Beside each jaw of a giant insect hangs a feeler, purely for looks. It should reach 400 to 500 mm down and curl forward under the mouth, with visible joints.

Datum: the middle of the feeler's upper end, low behind the cheek. The cheek's skin lies about 15 mm forward of that point; from there on it is soft foam, at least 40 mm deep. The jaw opens toward the feeler. Fully open, its outer face is 15 mm inboard of the datum in the upper half and 27 mm inboard at 390 mm down. Its rear edge is 17 mm forward of the datum at the top, 47 mm at 310 mm down and 63 mm at 390 mm down. The two must not touch.

Visitors can reach it, so it has to bend without harm. It carries only itself, in sun and rain. One shape must serve both sides; 24 a year.

Something that hangs within reach and carries nothing is best soft all through, so the palp is solid self-skinning foam with no core.

Five limbs follow one another, each starting thin and ending in a ball of 13 to 20 mm radius; the waists between them read as joints. The line first runs 28 mm to the rear, then curls forward and ends 120 mm ahead of the datum and 430 mm down. So the upper part stays behind the jaw. Where the two pass side by side, at about 390 mm down, the ball's radius is 17 mm against the jaw's 27 mm: a gap of 10 mm.

The whole line lies in one upright plane. That makes the palp symmetrical, so one shape serves left and right, and a two-part mould splits along that plane without undercuts.

A plug of 14 mm diameter reaches 38 mm forward of the datum, so about 23 mm of it sit in the foam. It is glued into the cheek across the palp's hanging weight, so it can't simply slip out.

CAD program (CadQuery, mm):

```python
"""Palp."""

import cadquery as cq

PALP_PLUG = (14, 38)
PALP = [((0, 0), 17), ((28, -115), 19), ((20, -220), 20), ((-8, -312), 19), ((-54, -386), 17), ((-120, -430), 13)]
X = cq.Vector(1, 0, 0)


def spindle(start, end, radii, knob=2):
    """A round limb that starts inside a joint and ends in a ball: its radius at the start, in the middle and of the ball."""
    start, end = cq.Vector(*start), cq.Vector(*end)
    way = end - start
    length = way.Length
    # local y runs along the limb, local x out to its side
    plane = cq.Plane(origin=start, xDir=X.cross(way), normal=X * -1)
    limb = (
        cq.Workplane(plane)
        .polyline([(0, 0), (radii[0], 0), (radii[1], length / 2), (radii[2] - knob, length), (0, length)])
        .close()
        .revolve(360, (0, 0, 0), (0, 1, 0))
    )
    ball = cq.Workplane(plane).center(0, length).sphere(radii[2])
    return limb.union(ball)


def palp_root():
    plug = cq.Workplane("XZ").circle(PALP_PLUG[0] / 2).extrude(PALP_PLUG[1])
    return cq.Workplane("YZ").sphere(PALP[0][1]).union(plug)


palp = palp_root()
for (start, _), (end, radius) in zip(PALP, PALP[1:]):
    palp = palp.union(spindle((0, *start), (0, *end), (10, radius - 2, radius)))

result = palp
```
